Four upright ribs stiffen each drive-on ramp of a vehicle lift; the product has two ramps, so we need 2,400 ribs a year. Take the hinge axis as origin, x toward the lift and y square to the ramp.

A 20 mm hinge pin passes at the origin. On the two outer ribs of each ramp a 16 mm pin carries a 32 mm floor roller at (-825, 0); the inner two are the same part, with that hole left empty. The ramp's plate lies with its underside at y = 18. With the lift down, the hinge is 134 mm above the floor and the ramp slopes 8.2 degrees; nothing but the rollers may touch.

With the lift up, the ramp must hang at 26 degrees and no lower. What it can rest against is a level plate on the lift, whose underside is 2 mm below the hinge axis and whose edge is 35.5 mm ahead of it. A beam stands 90 mm ahead. A wheel brings up to 16 kN, and its tyre stands on two ribs: 8 kN on each at mid-span.

Depth is cheap in a laser-cut profile, so the rib is 8 mm S355 and 54 mm deep over most of its span. At mid-span the moment is 8,000 x 825 / 4 = 1,650 N·m. The rib alone would see 424 MPa, more than the steel's 355, so it needs the ramp's plate, welded on top along the whole seam: with a 100 mm strip of that 5 mm plate the stress is 230 MPa.

That depth can't run to the toe: 36 mm below the pin line there would lie about 20 mm under the floor. The lower edge therefore rises from x = -570 and ends in a 14 mm radius round the roller pin, 2 mm inside the roller's own. The inner ribs have no roller, so under a wheel they break the rule that only rollers touch: the plate gives those 2 mm and their toes stand on the floor, which then carries them. So the inner ribs must have the same roller and pin as the outer ones: the holes are there, and the 182 mm between the two inner ribs leave room for both rollers. The rib itself stays as it is.

At the other end a finger reaches under the lift's plate. Its upper face is cut at 26 degrees to the ramp, so it lies flat against the plate when the ramp hangs, with 42 mm of overlap and 13 mm to the beam. No chain or separate stop is needed. Pin holes have 0.4 mm of play.

The part in CadQuery (millimetres):

```python
"""Ramp rib. About the hinge. The finger under the end plate holds the ramp as it hangs"""

import math

import cadquery as cq

BEAM_H = 120
PIN_PLAY = 0.4
END_OUT = 2570
END_TONGUE = (100, 230, 2588)
DECK_T = 5
KNUCKLE_D, HINGE_D, HINGE_Z = 35, 20, 122
HINGE_X = END_TONGUE[2] + KNUCKLE_D / 2
RAMP_HEAD = 84
RAMP_TOP = 23
RAMP_HANG = 26
RAMP_RIB_T = 8
TOE_X = -825
TOE_D = 32
TOE_PIN_D = 16


def turned(x, y, angle):
    a = math.radians(angle)
    return x * math.cos(a) - y * math.sin(a), x * math.sin(a) + y * math.cos(a)


top, under, edge = RAMP_TOP - DECK_T, BEAM_H - HINGE_Z, HINGE_X - END_OUT
finger = [turned(x, y, -RAMP_HANG) for x, y in ((edge + 42, under - 16), (edge + 42, under), (edge - 4, under))]

rib = (
    cq.Workplane("XY")
    .polyline([
        (TOE_X, top), (TOE_X, -8), (-570, -36), (-20, -36),
        *finger,
        (27, 8), (RAMP_HEAD - 6, 10), (RAMP_HEAD - 6, top),
    ])
    .close()
    .extrude(RAMP_RIB_T / 2, both=True)
)
toe = cq.Workplane("XY").center(TOE_X, 0).circle(TOE_D / 2 - 2).extrude(RAMP_RIB_T / 2, both=True)
hinge_hole = cq.Workplane("XY").circle((HINGE_D + PIN_PLAY) / 2).extrude(RAMP_RIB_T, both=True)
toe_hole = cq.Workplane("XY").center(TOE_X, 0).circle((TOE_PIN_D + PIN_PLAY) / 2).extrude(RAMP_RIB_T, both=True)

result = rib.union(toe).cut(hinge_hole).cut(toe_hole)
```
